One gear drives a wheel hub, and passes torque on to a second wheel. Peak torque is 1,248 N m, which may all go to either wheel. 600 a year. Datum: the frame wall's face, positive toward the wheel.

- Pinion: 14 teeth, module 3, 25°, shift +0.2, at 70.5 centres, teeth from 0.5 to 41.5.
- Idler: 32 teeth, shift +0.2, at 97.5 centres, teeth from 11 to 41.
- A tapered bearing's cup, 68, turns with the gear, its shoulder at 39; a 68 × 7 seal sits outside it. A fixed spacer of 47 runs on through the middle.
- A sheet guard at 59 has an opening whose edge comes within 41.5 of the axis.
- The wheel's face is at 62.5. From there it has a hexagon pocket 72.1 across flats and 14.5 deep, with R5.2 corners, then bores of 70 (to 42 deep) and 69 (43 to 56 deep).

Wheel and gear must run true together and stay joined. Grease lubricated.

The gear has 33 teeth, shifted −0.2 to balance its mates. Its rim runs from 1 to 41, full width for the pinion, because this mesh carries the torque of both wheels. The flanks need a hard case, so it is 16MnCr5: turned, milled, hobbed, carburised and ground.

The bearing's cup and the seal sit inside the rim, in a seat of 67.98. That leaves 11 mm of steel under the teeth. An 80 mm collar then reaches through the guard.

A hexagon 72 across flats and 14 long drives the wheel. At peak its flats see 1,248,000 / (6 × 14 × 17.4 × 11.6) = 74 MPa on average, so no key is needed.

Behind it a stepped spigot, 70.08 and 69.08, presses into the wheel's two bores and centres it. Both steps begin to bite only 10 mm before home. By then the hexagon is 4 mm into its pocket, so it can be lined up by hand before the press takes over. A 60 mm bore clears the spacer.

CAD program (CadQuery, mm):

```python
"""Drive gear. Z = 0 lies 11 from the frame wall's face, and Z points toward the wheel. Names in _X are measured from the machine's middle."""

import math
import cadquery as cq

INNER_X, INNER_T, FACING = 105, 15, 1.5  # the frame wall: it carries all the gear centres, and is faced on both sides in the welded frame
BAY_X = INNER_X + INNER_T - FACING
LEAD = 0.5  # lead-in on seats, bores and shaft ends
WHEEL_W = 90
WHEEL_X = 226
BEARING_D = 68
BEARING_W = 19
SHOULDER_D = 60
LONG_RING_W = 20
N7 = 0.02
INNER_CUP_X = BAY_X + LONG_RING_W + BEARING_W  # the cup's shoulder
COLLAR_D = 80
HEX_FLATS = 72
HEX_L = 14
HEX_ROOT = 0.5
SPIGOT_D, SPIGOT_TIP_D, SPIGOT_L, SPIGOT_LEAD = 70, 69, 41, 2  # a stepped spigot centres it
SPIGOT_PRESS, PRESS_L = 0.08, 10  # both steps bite only over the last of the way, when the hexagon is in its pocket
MODULE, PRESSURE_ANGLE, BACKLASH, SHIFT = 3, 25, 0.15, 0.2  # pinion and idler are shifted outward, the wheels' gears as far inward
GEAR_TEETH = 33
ROOT_FILLET = 0.9  # the hob leaves it
DRIVE_W = 40
GEAR_W = 30
GEAR_PLAY = 1
DRIVE_X = BAY_X + GEAR_PLAY
GEAR_X = DRIVE_X + DRIVE_W - GEAR_W


def tip_radius(teeth, shift):
    return MODULE * (teeth / 2 + 1 + shift)


def spur(teeth, shift):
    """An involute spur gear's outline, with a tooth on +X."""
    pitch, tip = MODULE * teeth / 2, tip_radius(teeth, shift)
    base, root = pitch * math.cos(math.radians(PRESSURE_ANGLE)), tip - 2.25 * MODULE
    thickness = MODULE * (math.pi / 2 + 2 * shift * math.tan(math.radians(PRESSURE_ANGLE))) - BACKLASH

    def involute(r):
        angle = math.acos(min(base / r, 1))
        return math.tan(angle) - angle

    def flank(r):
        angle = thickness / (2 * pitch) + involute(pitch) - involute(r)
        return cq.Vector(r * math.cos(angle), r * math.sin(angle))

    def middle(r, tooth):
        return r * math.cos(2 * math.pi * tooth / teeth), r * math.sin(2 * math.pi * tooth / teeth)

    def place(point, tooth, side):
        """A point of the first tooth's +Y side, carried to either side of any tooth."""
        angle = 2 * math.pi * tooth / teeth + side * math.atan2(point.y, point.x)
        return point.Length * math.cos(angle), point.Length * math.sin(angle)

    curve = cq.Edge.makeSpline([flank(root + (tip - root) * (k / 4) ** 1.5) for k in range(5)])

    def fillet_centre(d):
        return curve.positionAt(d) + cq.Vector(0, 0, 1).cross(curve.tangentAt(d)) * ROOT_FILLET

    # the root fillet touches the flank where its centre is one fillet radius outside the root circle
    low, high = 0.0, 1.0
    for _ in range(40):
        d = (low + high) / 2
        if fillet_centre(d).Length < root + ROOT_FILLET:
            low = d
        else:
            high = d
    centre = fillet_centre(high)
    side_points = [curve.positionAt(high + (1 - high) * k / 8) for k in range(9)]
    fillet_end = centre * (root / centre.Length)
    fillet_middle = centre + ((side_points[0] - centre) + (fillet_end - centre)).normalized() * ROOT_FILLET

    outline = cq.Workplane("XY").moveTo(*place(side_points[0], 0, -1))
    for k in range(teeth):
        outline = (
            outline.spline([place(p, k, -1) for p in side_points[1:]], includeCurrent=True)
            .threePointArc(middle(tip, k), place(side_points[-1], k, 1))
            .spline([place(p, k, 1) for p in side_points[-2::-1]], includeCurrent=True)
            .threePointArc(place(fillet_middle, k, 1), place(fillet_end, k, 1))
            .threePointArc(middle(root, k + 0.5), place(fillet_end, k + 1, -1))
            .threePointArc(place(fillet_middle, k + 1, -1), place(side_points[0], k + 1, -1))
        )
    return outline.close()


def hexagon_waste(flats, length):
    """What the mill takes from a round to leave a hexagon with a corner on +X, standing on its shoulder at Z = 0."""
    return (
        cq.Workplane("XY")
        .circle(flats)
        .polygon(6, flats / math.cos(math.pi / 6))
        .extrude(length)
        .faces("<Z")
        .edges("%LINE")
        .fillet(HEX_ROOT)
    )


CUP_R, CORE_FACE = (BEARING_D - N7) / 2, WHEEL_W / 2
HEX_POCKET = HEX_L + LEAD
CORE_LAND = HEX_POCKET - CORE_FACE + 1  # where the first step of the spigot begins to bite
GEAR_R = tip_radius(GEAR_TEETH, -SHIFT)
GEAR_SEAT, GEAR_HEX, GEAR_STEP = INNER_CUP_X - GEAR_X, WHEEL_X - CORE_FACE - GEAR_X, WHEEL_X + CORE_LAND + PRESS_L - GEAR_X
SPIGOT_R, SPIGOT_TIP_R = (SPIGOT_D + SPIGOT_PRESS) / 2, (SPIGOT_TIP_D + SPIGOT_PRESS) / 2
GEAR_L = GEAR_HEX + HEX_L + SPIGOT_L


def gear_section(width):
    """The gear's turned section. Its rim runs back from Z = GEAR_W by the width, toward the frame wall."""
    face = GEAR_W - width
    return [
        (SHOULDER_D / 2, GEAR_SEAT), (CUP_R, GEAR_SEAT), (CUP_R, face + 1), (CUP_R + LEAD, face), (GEAR_R, face), (GEAR_R, GEAR_W), (COLLAR_D / 2 + 1, GEAR_W),
        (COLLAR_D / 2, GEAR_W + 1), (COLLAR_D / 2, GEAR_HEX + HEX_L - LEAD), (COLLAR_D / 2 - LEAD, GEAR_HEX + HEX_L), (SPIGOT_R, GEAR_HEX + HEX_L), (SPIGOT_R, GEAR_STEP),
        (SPIGOT_TIP_R, GEAR_STEP + SPIGOT_LEAD), (SPIGOT_TIP_R, GEAR_L - SPIGOT_LEAD), (SPIGOT_TIP_R - LEAD, GEAR_L), (SHOULDER_D / 2, GEAR_L),
    ]


def tooth_gaps(teeth, shift, width):
    """What the hob takes from a gear's blank."""
    return cq.Workplane("XY").circle(tip_radius(teeth, shift) + MODULE).extrude(width).cut(spur(teeth, shift).extrude(width))


def oversize(section, tip):
    """A gear's section with its rim drawn past the tips, for the teeth to be cut from."""
    return [(r + MODULE / 2 * (r == tip), z) for r, z in section]


width = DRIVE_W

result = (
    cq.Workplane("XZ")
    .polyline(oversize(gear_section(width), GEAR_R))
    .close()
    .revolve(360, (0, 0, 0), (0, 1, 0))
    .cut(tooth_gaps(GEAR_TEETH, -SHIFT, width).translate((0, 0, GEAR_W - width)))
    .cut(hexagon_waste(HEX_FLATS, HEX_L).translate((0, 0, GEAR_HEX)))
)
```
